Please draw the conductor that takes 160 A from a pole's lower fixed contact to the heater of its overload release. A fault current in it must repel the moving contact arm. Depths are from the mounting plate, heights from the case's lower end.

- Contact tip: 6 × 7 × 1.25 mm, brazed on at height 55.5, with its back at depth 18.5. The arm presses it from the front with about 11 N, and runs up to the rotor's axis at height 76.
- Rotor: 25 mm across, axis at depth 21.
- Iron block: 4 mm thick, 9 mm high, depths 12 to 16, centred at height 54, to sit inside the current's loop.
- Heater: a strip 10 mm wide, widening to 14 mm below height 36, brazed on between heights 34.6 and 44, with its back at depth 9.5. It runs at about 130 °C.
- Arc gas flows down past the conductor below height 46, in a channel 15.4 mm wide.
- Elsewhere the cassette leaves 14.4 mm across, and room back to depth 6.7.

Three poles make it 600,000 a year.

This strap does two jobs along its length: a loop that repels the arm, and a tail that feeds the heater without blocking the gas.

The loop rises from the tip, crosses over the iron block below the rotor, and runs down behind it. Current beside the arm then flows against the arm's own, which pushes the arm open. The 6.5 mm between the legs takes the 4 mm block.

The strap is 2.5 × 14 mm, so it carries 160 / 35 = 4.6 A/mm². Below height 46.5 it narrows to 10 mm, the width of the heater's upper end. That raises the density to 6.4 A/mm² but leaves 2.7 mm on each side for the gas. The heater's lap is 9.4 × 10 = 94 mm², so the brazed joint sees only 1.7 A/mm².

Copper ETP keeps the loss low and bends cold. The piece is blanked and bent in a progressive die, with two bends of 2 mm inside radius, and then tumbled.

CAD program (build123d, mm):

```python
"""Load conductor."""

from build123d import *

CUT = Mode.SUBTRACT
BOTH = (-1, 1)


def turned(point, angle):
    return Vector(point).rotate(Axis.Z, angle)


DEPTH = 70
ROTOR = Vector(21, 76)
TIP_T = 1.25
STRAP_T, STRAP_R, STRAP_WIDE, TAIL_WIDE, TAIL_Z = 2.5, 2, 14, 10, 46.5
LOOP_IN, LOOP_OUT, LOOP_BACK, LOOP_END = 2 * TIP_T + STRAP_T / 2, 12.75, 14.25, 27
LOOP = [Vector(LOOP_IN, LOOP_END), Vector(LOOP_IN, LOOP_BACK), Vector(LOOP_OUT, LOOP_BACK)]
HEATER_T = 2
HEATER_R = 1.6
HEATER_Z = 32
HEATER_BEND = HEATER_R + HEATER_T / 2  # the strap ends where the heater's bend begins
LOAD_PATH = [*[ROTOR - p for p in LOOP], (ROTOR.X - LOOP_OUT, HEATER_Z + HEATER_BEND)]


def outline(points, r=0):
    """A polygon with rounded corners. A corner is a point, or (point, its own radius)."""
    corners = [(p, r) if isinstance(p, Vector) or isinstance(p[0], (int, float)) else p for p in points]
    with BuildSketch() as s:
        Polygon(*[Vector(p) for p, _ in corners], align=None)
        for p, radius in corners:
            if radius:
                fillet(s.vertices().sort_by_distance(Vector(p))[0], radius)
    return s.face() if s.face().normal_at().Z > 0 else -s.face()


def band(path, t, r, play=0):
    """The edge of a strip, t thick, bent along a path with inside radius r; with play, the groove for it."""
    path, t, r = [Vector(p) for p in path], t + 2 * play, r - play
    ways = [(b - a).normalized() for a, b in zip(path, path[1:])]
    path = [path[0] - ways[0] * play, *path[1:-1], path[-1] + ways[-1] * play]
    corners = []
    for s in BOTH:
        for p, a, b in list(zip(path, ways[:1] + ways, ways + ways[-1:]))[::-s]:
            radius = 0 if a == b else r if a.cross(b).Z * s > 0 else r + t
            corners.append((p + turned(a + b, 90) * (s * t / 2 / (1 + a.dot(b))), radius))
    return outline(corners)


def box(x, y, z, mode=Mode.ADD):
    low, high = zip(sorted(x), sorted(y), sorted(z))
    add(Pos(low) * Solid.make_box(*(Vector(high) - Vector(low))), mode=mode)


def narrow(x, y, wide):
    for s in BOTH:
        box(x, y, (s * wide / 2, s * STRAP_WIDE), CUT)


with BuildPart() as p:
    extrude(band(LOAD_PATH, STRAP_T, STRAP_R), STRAP_WIDE / 2, both=True)
    narrow((0, DEPTH), (0, TAIL_Z), TAIL_WIDE)

result = p.part
```
